Middle piece of a torsionally stiff coupling between a reducer and a robot's turret. Both have bearings of their own, which never line up exactly; two thin steel discs bend to allow for it, and this part stands between them.

- Discs: 97 mm outside, 67 inside. Their facing sides are 53 mm apart, and each lies on 1 mm washers against this part.
- Fixed to both discs by M5 screws on 82 mm, at 60°, 180° and 300°.
- At 0°, 120° and 240°, the screws that join the discs to their outer partners point inwards. Heads with 10 mm washers reach 5 mm past this part's end faces; the lower ones are tightened from above.
- Inside: cables, and a 65 mm flange at the lower end. Outside: free to radius 60.
- 39 N m, peak 80, reversing.
- One per robot, 150 a year.

Offset between the two bearings becomes tilt in the discs, and the length between them keeps that tilt small: 0.1 mm of offset over 53.5 mm is only 1.9 mrad. So I use all the length there is, 51 mm between the washers.

The wall must carry the screws yet clear the 65 mm flange. A plain tube with the discs' own diameters, 97 and 67 mm, does both, and its 15 mm wall is stiff in torsion. I turn it from thick 6061 tube.

Each end has three M5 threads, 10 mm deep. The other three positions are drilled right through at 11 mm. They give the opposing screw heads and their washers room to move, and let a long key reach the lower screws from above. Each hole leaves 2 mm of wall inside and outside. Blind pockets would hold the heads too, but shut out the key.

The part in OpenSCAD (millimetres):

```openscad
// Coupling tube.

$fn = 96;
eps = 0.01;

PITCH = [[3, 0.5], [4, 0.7], [5, 0.8], [6, 1], [8, 1.25], [10, 1.5]];
BELLOWS_L = 155;
END_RING_H = 10;
SUPPORT_H = 53;
Z_SUPPORT = -BELLOWS_L - 2 * END_RING_H;
Z_BEARING = Z_SUPPORT - SUPPORT_H;
Z_REDUCER = -321;
Z_OUTPUT = Z_REDUCER + 21;
HUB_T = 8;
COUPLING_D = 97;
COUPLING_BORE = 67;
COUPLING_CIRCLE = 82;
FLEX_DISC_T = 0.5;
COUPLING_WASHER = 1;
HEAD_ROOM = 11;
// where a disc is screwed to its outer partner, and to the tube
HUB_STUDS = bolt_circle(COUPLING_CIRCLE, 3);
TUBE_STUDS = bolt_circle(COUPLING_CIRCLE, 3, 60);
COUPLING_GAP = FLEX_DISC_T + 2 * COUPLING_WASHER;
COUPLING_L = Z_BEARING - Z_OUTPUT - 2 * (HUB_T + COUPLING_GAP);

function polar(radius, angle) = [radius * cos(angle), radius * sin(angle)];

function bolt_circle(diameter, count, start = 0) =
    [for (k = [0 : count - 1]) polar(diameter / 2, start + 360 * k / count)];

function core(d) = round(10 * (d - lookup(d, PITCH) + 0.01)) / 10;

// Holes that go down from z = 0.
module drill(points, d, depth) {
    for (p = points)
        translate([p[0], p[1], -depth])
            cylinder(d = d, h = depth + eps);
}

// Blind tapped holes, with the core hole three pitches deeper.
module tap(points, d, depth) {
    drill(points, d, depth);
    drill(points, core(d), depth + 3 * lookup(d, PITCH));
}

module ring(bore, outside, height) {
    difference() {
        cylinder(d = outside, h = height);
        translate([0, 0, -eps])
            cylinder(d = bore, h = height + 2 * eps);
    }
}

module tube() {
    difference() {
        ring(COUPLING_BORE, COUPLING_D, COUPLING_L);
        translate([0, 0, COUPLING_L])
            tap(TUBE_STUDS, 5, 10);
        mirror([0, 0, 1])
            tap(TUBE_STUDS, 5, 10);
        translate([0, 0, COUPLING_L])
            drill(HUB_STUDS, HEAD_ROOM, COUPLING_L + eps);
    }
}

tube();
```
